- Moving spring of a normally closed contact; carries 5 A in a contactor's coil circuit.
- Datum: inner end of the brass terminal's flat shelf, on its top face. The part starts there, runs back over the shelf as far as its weld needs, then on across the gap.
- Fixed silver tip: centred 19.6 mm from the datum, its top 0.8 mm up. An equal tip, 2.8 mm across and 0.8 mm high, is welded under this part.
- Rocker, at rest: its heel presses from above at 19 mm and keeps the contact shut.
- Rocker, tripped: a toe meets the part from below at 24.6 mm and lifts it 3.9 mm, sliding in to 21.6 mm.
- The rocker must get a short free run before the toe touches; it waits 1.1 mm up.
- 50,000 a year.

Phosphor bronze conducts and springs in one piece, and welds to brass. A strip 0.15 × 4.4 mm has 0.66 mm², or 7.6 A/mm² at 5 A.

The first 3 mm are the weld. Just beyond them the leaf steps up by 1.6 mm, the height of two tips, so that it lies level when they touch. This also leaves 0.5 mm between leaf and toe for the rocker's free run. The bends have a 0.6 mm inside radius, four thicknesses.

The leaf is 25.6 mm long and reaches 1 mm past the point where the toe first touches. Lifted 3.9 mm at 18.6 mm from the weld, it sees 1.5 × 110,000 × 0.15 × 3.9 / 18.6² = 280 MPa at the weld's edge. Hard-rolled bronze has room above that for the contact's own preload. Thicker strip would raise this stress in proportion.

The part in CadQuery (millimetres):

```python
"""Contact leaf."""

from math import atan2, tan
import cadquery as cq

TIP_H = 0.8
LEAF_T = 0.15
LEAF_R = 0.6
LEAF_W = 4.4
LEAF_LAP = 3
NC_LEAF = 25.6

length = NC_LEAF

# The corners of the two faces sit either side of each bend in the centre line
bend_start, bend_end = LEAF_LAP + 0.6, LEAF_LAP + 3.4
shift = LEAF_T / 2 * tan(atan2(2 * TIP_H, bend_end - bend_start) / 2)

lower = [(0, 0), (bend_start + shift, 0), (bend_end + shift, 2 * TIP_H), (length, 2 * TIP_H)]
upper = [(0, LEAF_T), (bend_start - shift, LEAF_T), (bend_end - shift, 2 * TIP_H + LEAF_T), (length, 2 * TIP_H + LEAF_T)]


def corner(point):
    """Selects the edge across the leaf at a corner of its section."""
    return cq.selectors.NearestToPointSelector((0, *point))


leaf = (
    cq.Workplane("YZ")
    .polyline(lower + upper[::-1])
    .close()
    .extrude(LEAF_W / 2, both=True)
    # inside of the bends
    .edges(corner(upper[1]) + corner(lower[2]))
    .fillet(LEAF_R)
    # outside of the bends
    .edges(corner(lower[1]) + corner(upper[2]))
    .fillet(LEAF_R + LEAF_T)
)

result = leaf
```
